- Hard face of a foam buffer at the end of a pallet shuttle's lane. It meets the cart's strike plate and is the target of the cart's distance laser.
- Datum: the buffer's axis; x toward the middle of the lane, z up.
- Buffer: 70 mm across, with a central M10 thread 13 mm deep.
- Strike plate: x from −34 to 72, top at z = 18. On one side it has a window, x from −27 to 31 and z from −25 to −4.
- Laser beam: x = 20.5, z = −14.5; it may squint by about a degree from 1.5 m.
- Rail: web at x = −42, ledge at z = −44.
- Blow: about 510 J at worst; about 9 kN is estimated at 0.8 m/s.
- Dry, dusty warehouse.
- 1200 a year, one pattern for both sides.

The foam must be pressed evenly although the cart's face has a window in it, so the plate has to bridge that window with stiffness. I use 10 mm S235, laser cut, 102 by 80 mm. It is shifted 13 mm toward the middle of the lane. That covers the window on all sides, leaves 4 mm to the rail's web and ledge, and puts 25 mm of target below the laser's beam, about a degree at 1.5 m.

One countersunk M10 hole on the buffer's axis holds it. The head lies flush, so nothing stands proud of the struck face. The outline is symmetrical above and below the axis, so turning the plate over end to end isn't needed for the other rail; a half turn serves. Corners are rounded to 8 mm. Matt white powder coat gives the laser a good return.

The model, in build123d:

```python
"""Buffer plate."""

from functools import cache
from build123d import *

CLEAR = {3: 3.4, 4: 4.5, 6: 6.6, 8: 9, 10: 11}
STOP_T = 10
BUFFER_AT = (444, 94)
TARGET_X, TARGET_H, TARGET_R = (380, 482), 80, 8  # the buffer's steel face: it spans the strike plate's window and is the lane-end laser's target; x is from the lane's middle


def sink_d(d):
    return 2.24 * d  # ISO 10642 head


@cache
def make_buffer_plate():
    """Its origin lies on the buffer's face; x points toward the middle of the lane and z at the cart, so the brief's upright z lies along y here."""
    with BuildPart() as plate:
        with BuildSketch():
            with Locations((BUFFER_AT[0] - sum(TARGET_X) / 2, 0)):
                RectangleRounded(TARGET_X[1] - TARGET_X[0], TARGET_H, TARGET_R)
        extrude(amount=STOP_T)
        with Locations((0, 0, STOP_T)):
            CounterSinkHole(CLEAR[10] / 2, sink_d(10) / 2, counter_sink_angle=90)
    return plate.part


result = make_buffer_plate()
```
